- Joins two parallel cheek plates to a frame block on a spray drone's landing gear, and holds them apart so that a leg can swing between them.
- Datum: the block's face, z outward. Block: reamed hole 11.02, 6 deep. Inner cheek: z 0 to 4.76. Outer cheek: z 15.24 to 20. Both have reamed 11.02 holes in line.
- An M6 screw with a 13.6 flange passes through everything into the block and must clamp the outer cheek.
- Two spacers stand 62 apart. The outboard one lies 34 from the leg's pivot. The leg is 16 wide, and fully out its centre line passes 15.1 from that spacer's axis.
- Load: up to 1.7 kN across the axis at full landing stroke, shared by both cheeks.
- Outdoors, with crop chemicals.
- 480 a year.

The landing load crosses the screw, and a screw in a clearance hole would let the cheeks slip. So the spacer is also a hollow dowel: 10.97 diameter in 11.02 holes, 5 mm into the block and through both cheeks, with a 6.6 bore for the screw.

A collar between the cheeks, 10.48 long, sets their gap. Its 13.5 diameter gives a 1.3 mm shoulder. It can't grow much: with the leg fully out, 15.1 − 8 − 6.75 leaves 0.35 mm.

The outer end stops 0.5 mm below the cheek's face, so the flange clamps the cheek and not the dowel.

Half the load acts at each cheek's middle, 2.4 and 17.6 mm out: 850 N × 20 mm = 17 N m. Over 113 mm³ that is 150 MPa if the screw's clamping is ignored. 7075-T6 yields at about three times that, which leaves a margin for a hard knock. It is turned from bar, one dowel in each set-up, and anodised.

The part in CadQuery (millimetres):

```python
"""Cheek spacer."""

import cadquery as cq

THICK = 4.76
CLEAR = {2: 2.4, 3: 3.4, 4: 4.5, 5: 5.5, 6: 6.6}
DOWEL_D, DOWEL_L, DOWEL_COLLAR = 11, 5, 13.5  # the cheeks' spacers are hollow dowels, and carry the landing moment into the block
GEAR_STACK = 20

DOWEL_R, DOWEL_TOP, DOWEL_EDGE = DOWEL_D / 2 - 0.015, GEAR_STACK - 0.5, 0.3  # from the block's face outward
CHEEK_SPACER_SECTION = [
    (CLEAR[6] / 2, -DOWEL_L),
    (DOWEL_R - DOWEL_EDGE, -DOWEL_L),
    (DOWEL_R, DOWEL_EDGE - DOWEL_L),
    (DOWEL_R, THICK),
    (DOWEL_COLLAR / 2, THICK),
    (DOWEL_COLLAR / 2, GEAR_STACK - THICK),
    (DOWEL_R, GEAR_STACK - THICK),
    (DOWEL_R, DOWEL_TOP - DOWEL_EDGE),
    (DOWEL_R - DOWEL_EDGE, DOWEL_TOP),
    (CLEAR[6] / 2, DOWEL_TOP),
]

result = (
    cq.Workplane("XZ")
    .polyline(CHEEK_SPACER_SECTION)
    .close()
    .revolve(360, (0, 0), (0, 1))
)
```
